A robotic mower needs a bumper round its nose that feels a push from the front, a corner or a flank. Positions are ahead of the rear axle, from the centre line, and above the ground.

It hangs from four 7.5 mm chassis posts: 478 mm ahead and 78 mm out, and 335 mm ahead and 163 mm out. Between the chassis pads and the 20 mm washers under them, heights 146.9 to 149.8 mm are free.

Two 7 mm springs, 26 mm long, push it forward from 471 mm ahead, 48 mm out, at height 145 mm: 11 N together at rest, 21 N after 7 mm. Allow 7 mm back and 4 mm sideways. The camera pod above it has its face 523 mm ahead. Switches at 365 mm ahead, 160 mm out and height 160 mm sense a 6 x 3 mm magnet.

A trim band, 2.8 mm thick, covers the outside: 424 mm wide, front at 531 mm, leaning in 5°. Casters sweep 62 mm radius at 428 mm ahead, 92 mm out. Above them, chassis towers 50 mm across with their ribs come down to height 100 mm; from 373 mm ahead rearward, a chassis box 273 mm wide comes down to 117 mm. On the left, blades swing out to 175 mm, and the guard round them to 186 mm. Outdoors; 60,000 yearly.

A push can come from any side, and guides would bind on a corner hit. So nothing guides this part. Its 2.5 mm deck hangs between pads and washers with 0.4 mm of play, and windows in the deck leave it free round the posts.

The front windows end in a V. The springs pull the V onto the posts, which centres the bumper; any push lifts one or both off their seat. The rear windows are plain slots. Window edges on the posts also end the stroke.

The springs lie in two pockets sunk in the deck. With a closed floor each would hold 8.6 mm of water and silt round its spring, and ice there would block the stroke. So two 6 mm holes drain each pocket, one on either side of the spring, and the floor under the spring stays whole. Two round posts carry the magnets to height 158.5 mm, 1.5 mm under the switches.

The wall is 2.5 mm thick and leans 5° like the band it carries. It ends 66 mm above the ground, but on the left a lip reaches down to 57 mm from 357 to 243 mm ahead, beside the front of the blades' swing. Where they reach furthest out, 218 mm ahead, the edge has risen to 69 mm, and the blades' own guard must do the work.

ASA stands the sun. All windows and pockets open up or down, so the mould needs no slides.

The part in CadQuery (millimetres):

```python
"""Bumper. The origin lies on the ground under the rear axle; ahead is -y, +x is the mower's left, and z is up."""

import math
import cadquery as cq

THIN = 2.5
COVE = 1.2
RIB_COVE = 0.8  # at the roots of ribs and thin walls
SHUT_LEAN = 4  # of an edge along which a mould's halves shut on each other
MAGNET_POCKET = 6.1
SPRING_D = 7
BUMPER_SPRING = (0.7, 26, 34)
BAND_PLAN = [(0, -535, 1000), (137, -523, 82), (201, -415, 190), (210, -290, 1200), (212, -150, 1)]
DECK_PLAN = [(0, -505, 800), (108, -500, 48), (168, -405, 190), (187, -295, 600), (192, -150, 1)]
BAND_Z, BAND_TOP, BAND_T, BAND_LEAN, BUMPER_Z, DECK_Z = 78, 119, 2.8, 5, 66, 149.5
CHEEK = [(-338, BAND_TOP, 25), (-256, 156, 3), (-189, 90, 3), (-222, BAND_Z, 6)]  # y, z, radius
GUARD_LIP = [(-378, BUMPER_Z, 10), (-357, 57, 10), (-243, 57, 8)]  # on the left, beside the front of the blades' swing
BUMPER_ROOM = [(114, -463, 20), (148, -400, 30), (148, -305, 8), (184, -295, 8), (184, -140, 1)]
BUMPER_POSTS = [(78, -478), (163, -335)]
POST_D = 7.5
BUMPER_TRAVEL, BUMPER_FLOAT, BUMPER_SKEW = 7, 4, 2.5  # back (it stops 1 ahead of the camera pod), to each side, and forward at the rear as it turns
BUMPER_SPRINGS, BUMPER_MAGNETS = (48, -497, 145), (160, -365, 158.5)
SPRING_DRAINS, DRAIN_D = [(41, -481), (55, -481)], 6  # through the floor of each spring's pocket, on either side of the spring


def tan(degrees):
    return math.tan(math.radians(degrees))


def both(half):
    """A left half and its mirror image, as one outline."""
    return [*half, *((-x, *rest) for x, *rest in reversed(half) if x)]


def pairs(places):
    """Each place on the left, and its twin on the right."""
    return [(side * x, *rest) for x, *rest in places for side in (1, -1)]


def blunt(plan, depth):
    """A plan whose corners keep a radius of 2 when it is moved inward by depth."""
    return [(x, y, max(r, depth + 2)) for x, y, r in plan]


def rect(x0, x1, y0, y1, r=0):
    return [(x0, y0, r), (x1, y0, r), (x1, y1, r), (x0, y1, r)]


def outline(corners, inset=0, level=0, plane="XY"):
    """A closed wire through corners (u, v, radius), moved inward by inset."""
    points = [cq.Vector(c[0], c[1], 0) for c in corners]
    sense = math.copysign(1, sum(a.cross(b).z for a, b in zip(points, points[1:] + points[:1])))
    path = cq.Workplane(plane).workplane(offset=level)
    for k, (point, corner) in enumerate(zip(points, corners)):
        a = (point - points[k - 1]).normalized()
        b = (points[(k + 1) % len(points)] - point).normalized()
        turn = math.atan2(a.cross(b).z, a.dot(b))
        point = point + cq.Vector(-a.y - b.y, a.x + b.x, 0) * (sense * inset / (1 + a.dot(b)))
        r = max(corner[2] - inset * sense * math.copysign(1, turn), 0.25) if len(corner) > 2 and corner[2] else 0
        reach = r * math.tan(abs(turn) / 2)
        start = point - a * reach
        path = path.lineTo(start.x, start.y) if k else path.moveTo(start.x, start.y)
        if r:
            middle = point + (b - a).normalized() * (r * (1 / math.cos(turn / 2) - 1))
            end = point + b * reach
            path = path.threePointArc((middle.x, middle.y), (end.x, end.y))
    return path.close()


def pad(corners, z0, z1, draft=1, inset=0, plane="XY"):
    """An outline carried from z0 to z1, narrowing by its draft."""
    foot = outline(corners, inset, z0, plane)
    if not draft:
        return foot.extrude(z1 - z0)
    top = outline(corners, inset + abs(z1 - z0) * tan(draft), z1, plane)
    return cq.Workplane(obj=cq.Solid.makeLoft([foot.val(), top.val()], True))


def across(corners, reach=300, inset=0):
    """A side outline (y, z) carried right across the mower."""
    return pad(corners, -reach, reach, 0, inset, "YZ")


def peg(x, y, d, z0, z1, draft=0):
    """A round post or hole, d across at z0."""
    if not draft:
        return cq.Workplane("XY", origin=(x, y, z0)).circle(d / 2).extrude(z1 - z0)
    cone = cq.Solid.makeCone(d / 2, d / 2 - (z1 - z0) * tan(draft), z1 - z0, cq.Vector(x, y, z0), cq.Vector(0, 0, 1))
    return cq.Workplane(obj=cone)


def eased(body, radius, face=">Z"):
    """The body with the edges of its top face rounded, or with face "<Z" those of its bottom."""
    return body.faces(face).edges().fillet(radius)


def band_body(depth, foot=BUMPER_Z - 6):
    return pad(both(BAND_PLAN), foot, 165, BAND_LEAN, depth + (foot - BAND_Z) * tan(BAND_LEAN))


def bumper_forms(depth, radius=0):
    """The bumper's wall, and what cuts it off above: the sloping deck, with that radius round its top, and the two cheeks."""
    shoulder = outline(both(blunt(BAND_PLAN, 6)), 1.5 + depth * 1.3, BAND_TOP - 5)
    brow = outline(both(blunt(DECK_PLAN, 6)), depth * 1.3, DECK_Z)
    deck = cq.Workplane(obj=cq.Solid.makeLoft([shoulder.val(), brow.val()], True))
    if depth:
        deck = deck.cut(pad(rect(-250, 250, -560, 0), DECK_Z - depth, 170, 0))
    if radius:
        deck = eased(deck, radius)
    (y0, z0, _), (y1, z1, _), (y2, z2, _), _ = CHEEK
    cheek = across([(y0 - 42, z0 - 18), (y1, z1 + 2, 4), (y2 + 44, z2 - 40), (y0 - 42, z2 - 40)], inset=depth)
    ahead = across([(-570, 40), (-570, 170), (y1 - 10, 170), (y1 - 10, 40)])
    nose = deck.union(pad(rect(-250, 250, -560, -150), 45, BAND_TOP - 5, 0)).intersect(ahead)
    return band_body(BAND_T + 0.05 + depth, GUARD_LIP[1][1] - 6 - depth), nose, cheek


def bumper_body(depth):
    """The bumper as a solid, depth below its skin."""
    wall, nose, cheek = bumper_forms(depth)
    return wall.intersect(nose.union(cheek))


def bumper_hollow():
    """Its inside, rounded under the deck and where the cheeks' tops meet the wall."""
    wall, nose, cheek = bumper_forms(THIN, COVE)

    def is_top(edge):
        middle = edge.positionAt(0.5)
        return abs(middle.x) > DECK_PLAN[-1][0] and middle.z > BAND_TOP - 16 and abs(edge.tangentAt(0.5).y) > 0.5

    cheeks = wall.intersect(cheek).intersect(pad(rect(-250, 250, -560, -170), 0, 200, 0))
    return wall.intersect(nose).union(cheeks.edges().filter(is_top).fillet(COVE))


def bumper_side():
    front = [(-185, 84), (-185 + (170 - 84) * tan(SHUT_LEAN), 170), (-570, 170), (-570, BUMPER_Z)]
    left = pad([*front, *GUARD_LIP], 0, 300, 0, plane="YZ")
    return left.union(pad([*front, (-224, BUMPER_Z, 8)], -300, 0, 0, plane="YZ"))


def bumper_room():
    return pad(both(BUMPER_ROOM), 170, 50, 0.6, -0.5)


def bumper_windows():
    """Nothing guides the bumper, so nothing can jam it. Its springs seat two V-shaped windows on the front posts; a push from any side lifts one or both off their seat."""
    r, (seat, hanger) = POST_D / 2 + 0.01, BUMPER_POSTS
    side, apex, end = BUMPER_FLOAT + r, r * math.sqrt(2), -BUMPER_TRAVEL - r
    shapes = ((seat, both([(0, apex, 3.5), (side, apex - side, 3.5), (side, end, 3.5)])), (hanger, rect(-side, side, end, r + BUMPER_SKEW, 3.5)))
    return [pad(shape, DECK_Z - THIN, DECK_Z, 0).translate((x, y, 0)) for post, shape in shapes for x, y in pairs([post])]


(sx, sy, sz), magnets, under = BUMPER_SPRINGS, pairs([BUMPER_MAGNETS]), DECK_Z - THIN
pocket, floor = both([(4, sy, 1), (7 + BUMPER_FLOAT, sy + 12, 4), (7 + BUMPER_FLOAT, sy + BUMPER_SPRING[1] + 4, 1)]), sz - SPRING_D / 2 - 0.6


def is_pocket_root(edge):
    """Whether an edge lies where a spring's pocket meets the underside of the deck."""
    c = edge.Center()
    return abs(c.z - under) < 0.01 and abs(abs(c.x) - sx) < 14 and c.y > sy - 3


bumper = bumper_body(0).intersect(bumper_side()).cut(bumper_hollow()).cut(bumper_room())

# the springs' pockets
for x in (sx, -sx):
    bumper = bumper.union(eased(pad(pocket, under + 1, floor - 2, 1, -2.2), RIB_COVE + 2, "<Z").translate((x, 0, 0)))
bumper = bumper.edges().filter(is_pocket_root).fillet(RIB_COVE)
for x in (sx, -sx):
    bumper = bumper.cut(eased(pad(pocket, floor, DECK_Z, -0.6), RIB_COVE, "<Z").translate((x, 0, 0)))
for x, y in pairs(SPRING_DRAINS):
    bumper = bumper.cut(peg(x, y, DRAIN_D, floor - 3, floor + 1, -1))

# the posts' windows
for window in bumper_windows():
    bumper = bumper.cut(window)

# the magnets' pegs
for x, y, z in magnets:
    bumper = bumper.union(peg(x, y, 10, under + 1, z, 1))
    bumper = bumper.cut(peg(x, y, MAGNET_POCKET, z - 3, z)).cut(peg(x, y, 5.6, under, z - 5, 1))

result = bumper
```
